Two upright plates run lengthwise through the drive bay of a wheeled robot and tie its two cross walls together. Design that plate; we build 100 a year.

Datum: mid-length and the floor, front negative.
- The cross walls' faces are at ±119, and reach from 38 to 215 high. The deck lies at 215.
- A gearbox 60 mm square passes through at 0, centred 75 high. It rides 13 mm up and down and tilts 4 degrees.
- A 10 mm thick spring seat joins the outer side from 61 to 119, its underside at 193. Spring and bump stop push it up with as much as 970 N.
- An M10 stop bolt sits at 90, 52.8 high.
- A bundle of leads crosses at -58, 185 high, in a snap-in bushing for a 32 mm hole.

Castor loads bend the plate by 178 N m in its own plane at rest, and by up to twice that over bumps. The drive goes in from below.

The plate must stay stiff in its own plane and still let a moving gearbox through. It is laser-cut from 4 mm S235, flat, and welded to both cross walls over their full height.

The gearbox needs an opening that is free at the bottom, since the drive comes in from there. It is 96 wide and reaches 130 high, with 15 mm corner radii. At full travel the tilted gearbox's corner reaches about 120, which leaves 10 mm.

What remains above the opening is 85 mm deep. Its section modulus is 4 x 85²/6 = 4,817 mm³, so 356 N m gives 74 MPa, well under the steel's 235. The hole for the leads reaches 6 mm over the opening's front end. Even with its full 32 mm taken out of the 85, about 3,230 mm³ are left, and 356 N m gives 110 MPa, which still holds.

The legs beside the opening run down to 38. The rear one backs the spring seat's weld and holds the stop bolt in a 10.5 mm hole. The 32 mm hole for the leads lies in the web at the other end.

CAD program (FreeCAD, mm):

```python
"""Spine. Joins the bulkheads over the gearbox. Its y is the height."""

import math
import FreeCAD as App
import Part
from FreeCAD import Vector

CLEAR = {3: 3.4, 4: 4.5, 5: 5.5, 6: 6.6, 8: 9, 10: 10.5}  # clearance holes
DECK_Z = 220
DECK_T = 5
POST = 30
POST_X = 103
POST_END = POST_X + POST / 2
POST_SHIM_T = 1  # picked from 0.5 to 2 to fill the fitting gap between post and bulkhead
PLATE_T = 4
BAY_X = POST_END + POST_SHIM_T  # half length of the drive bay
FLOOR_Z = 44
FRAME_TOP = DECK_Z - DECK_T
PIVOT_X = -185
PIVOT_Z = 50
TOE_X = 90
SWING = 4
TOE_H = 20
TOE_Z = 90
SIN, COS, LEVER = math.sin(math.radians(SWING)), math.cos(math.radians(SWING)), TOE_X - PIVOT_X
DROOP_Z = PIVOT_Z + (TOE_Z - TOE_H / 2 - PIVOT_Z - 8 - LEVER * SIN) / COS  # the bolt that the toe meets at full droop
HARNESS_AT, HARNESS_HOLE = (-58, 185), 32


low, arch = FLOOR_Z - 6, [(-48, 130), (48, 130)]
spine = Part.makeBox(2 * BAY_X, FRAME_TOP - low, PLATE_T, Vector(-BAY_X, low, 0))

# the arch is open at the bottom and has rounded top corners
(left, top), (right, _) = arch
opening = Part.makeBox(right - left, top - low + 10, PLATE_T, Vector(left, low - 10, 0))
corners = [
    e for e in opening.Edges
    if abs(e.CenterOfMass.y - top) < 0.01 and abs(e.CenterOfMass.z - PLATE_T / 2) < 0.01
]
spine = spine.cut(opening.makeFillet(15, corners))

for d, at in ((CLEAR[10], (TOE_X, DROOP_Z)), (HARNESS_HOLE, HARNESS_AT)):
    spine = spine.cut(Part.makeCylinder(d / 2, PLATE_T + 2, Vector(*at, -1)))

result = spine
Part.show(result)
```
